- Stands on a live plate and holds a hard wire guide through which a hot cutting wire runs. It also carries the wire's current.
- Datum: the plate's front face. The plate has a 4.5 mm hole, and an M4 screw comes through it from behind, reaching 5.2 mm past the face.
- Wire guide: tungsten carbide, 4 mm outside, 6 mm long. Its middle lies 14 mm ahead of the plate on the screw's axis, and its bore is square to that axis.
- Current: up to 3.2 A at 36 V.
- The wire bends by up to 30 degrees in the guide. At 45 N of pull that presses on it with 23 N.
- Warm, indoors; the contact faces must not tarnish.
- 400 a year.

This is a post with a thread in one end and a cross hole near the other. Brass C360 conducts well and turns and taps cleanly. A 5 µm nickel coat keeps the contact face bright.

The rod is 8 mm thick and 18 mm long. The 6 mm guide sits sunk by 1 mm at each side, so its ends are protected. Its seat is reamed 0.02 mm under the guide's 4 mm for a press fit, which holds it and gives a firm contact. The reaming comes after the plating: 5 µm of nickel on the seat's wall would narrow it by 0.01 mm and raise the interference to 0.03 mm. The reamer leaves the seat bare brass, but the pressed-in guide keeps the air off it, so it does not tarnish where the current passes.

The wire's 23 N at 14 mm asks 0.32 N m of the foot, little for an M4 screw pulling the flat end down. The thread is 7 mm deep for 5.2 mm of screw. Its drilled hole ends about 3 mm short of the cross hole, so the press fit stays in solid metal. Beyond the guide, 2 mm of brass remains.

The model, in FreeCAD:

```python
"""Contact rod."""

import FreeCAD as App
import Part
from FreeCAD import Vector

PITCH = 0.7
LEAD_IN = 0.5
WIRE_OFF = 14
ROD_D = 8
ROD_L = 18
EYELET_D = 4
EYELET_PRESS = 0.02
THREAD_D = 4
THREAD_L = 7

# Tapped holes are drilled three pitches past their thread.
DRILL_D = THREAD_D - PITCH
DRILL_L = THREAD_L + 3 * PITCH

# The carbide eyelet in its cross hole guides the wire and feeds it the current.
rod = Part.makeCylinder(ROD_D / 2, ROD_L)
rod = rod.makeChamfer(LEAD_IN, [e for e in rod.Edges if isinstance(e.Curve, Part.Circle)])

thread = Part.makeCylinder(THREAD_D / 2, THREAD_L)
drilled = Part.makeCylinder(DRILL_D / 2, DRILL_L)
cross_hole = Part.makeCylinder((EYELET_D - EYELET_PRESS) / 2, 2 * ROD_D,
                               Vector(0, ROD_D, WIRE_OFF), Vector(0, -1, 0))

result = rod.cut(thread).cut(drilled).cut(cross_hole)
Part.show(result)
```
